In a router's tilting head, a belt pulley must run well outside the reducer that it drives, and this part joins the two. The datum is the end face of the reducer's input, a 54 mm disc with six M4 threads on a 45 mm circle; the fixed housing begins 7 mm behind that face. The pulley bears 70 mm out, with a 5 mm deep recess of 54.03 mm and matching screw holes, and its belt runs 78 mm out. A sealed 55 × 72 × 9 mm ball bearing, held by the arm, starts 55.9 mm out. The part turns at 2,730 rpm and passes 4.2 N m at peak, while the belt pulls sideways with about 240 N. Fixed ribs stand 70 mm from the axis; 12 a year.

Every seat is round about one axis, so the part is turned from aluminium 6061-T6 bar, which keeps the spinning mass low. Without the bearing, the belt would load the reducer's input with 240 N × 78 mm = 19 N m. The spacer therefore carries a bearing seat 17.6 mm from the belt.

A 62 mm collar reaches 5 mm over the reducer's disc, in a 54.03 mm recess that centres it, and stays 2 mm clear of the housing. At 55.9 mm the collar ends and forms the bearing's shoulder. The bearing's inner ring is only about 60 mm across, so a full 62 mm shoulder would overlap the fixed seal by about 1 mm all round and could rub it. The last 1 mm of the collar is therefore turned down to 59 mm. The seat is 55.01 mm, a light press fit. Beyond it, a 54 mm spigot centres the pulley, with a 0.5 mm lead-in. The pulley's own 62 mm collar ends 0.1 mm from the bearing's other face and could rub the seal there, so the pulley's designer is asked to turn the last 1 mm of that collar down to 59 mm too.

Six 4.5 mm holes let long M4 screws clamp pulley and spacer to the reducer together. They lie only 1.25 mm from the 38 mm bore, so they are drilled from both ends to limit drift.

CAD program (build123d, mm):

```python
"""Pulley spacer."""

import math
from build123d import *

WAVE = dict(od=147, flange=11, circle=132, body=115, depth=32.5, face=25, bore=36, shaft=44, out=97, out_circle=72, end=54, end_circle=45, end_z=39.5)  # hollow unit size 32
PULLEY_PILOT = 5
PULLEY_COLLAR = 62
PULLEY_BORE = 38
PULLEY_SEAT = WAVE["end"] + 0.03
B_SPACER = 70
B_BEARING = (55, 72, 9)
B_BEARING_AT = B_SPACER - PULLEY_PILOT - B_BEARING[2] - 0.1
CLEARANCE = {3: 3.4, 4: 4.5, 5: 5.5, 6: 6.6, 8: 9, 10: 11, 16: 17.5}
LEAD_IN = 0.5
ABOVE, BELOW = (Align.CENTER, Align.CENTER, Align.MIN), (Align.CENTER, Align.CENTER, Align.MAX)
UP = (0, 0, 1)


def facing(point, normal, across=None):
    """A place on a face: its z points out of the material."""
    return Plane(origin=point, z_dir=normal, x_dir=across).location


def spots(points, z, normal=UP):
    return [facing((x, y, z), normal) for x, y in points]


def polar(radius, angle):
    return radius * math.cos(math.radians(angle)), radius * math.sin(math.radians(angle))


def ring(diameter, count, start=0, x=0, y=0):
    return [(x + u, y + v) for u, v in (polar(diameter / 2, start + 360 * k / count) for k in range(count))]


def drill(places, diameter, depth):
    with Locations(*places):
        Cylinder(diameter / 2, depth, align=BELOW, mode=Mode.SUBTRACT)


B_JOURNAL = B_BEARING[0] + 0.01  # k5
B_SHOULDER = (59, 1)  # diameter and length of the collar's end, which clears the bearing's seal

with BuildPart() as spacer:
    with Locations((0, 0, -PULLEY_PILOT)):
        Cylinder(PULLEY_COLLAR / 2, PULLEY_PILOT + B_BEARING_AT - B_SHOULDER[1], align=ABOVE)
    Cylinder(B_SHOULDER[0] / 2, B_BEARING_AT, align=ABOVE)
    Cylinder(B_JOURNAL / 2, B_SPACER - PULLEY_PILOT - LEAD_IN, align=ABOVE)
    Cylinder(WAVE["end"] / 2, B_SPACER, align=ABOVE)
    chamfer(spacer.edges().group_by(Axis.Z)[-1], LEAD_IN)
    drill([Pos()], PULLEY_SEAT, PULLEY_PILOT)
    drill([Pos(0, 0, B_SPACER)], PULLEY_BORE, B_SPACER)
    drill(spots(ring(WAVE["end_circle"], 6), B_SPACER), CLEARANCE[4], B_SPACER)

result = spacer.part
```
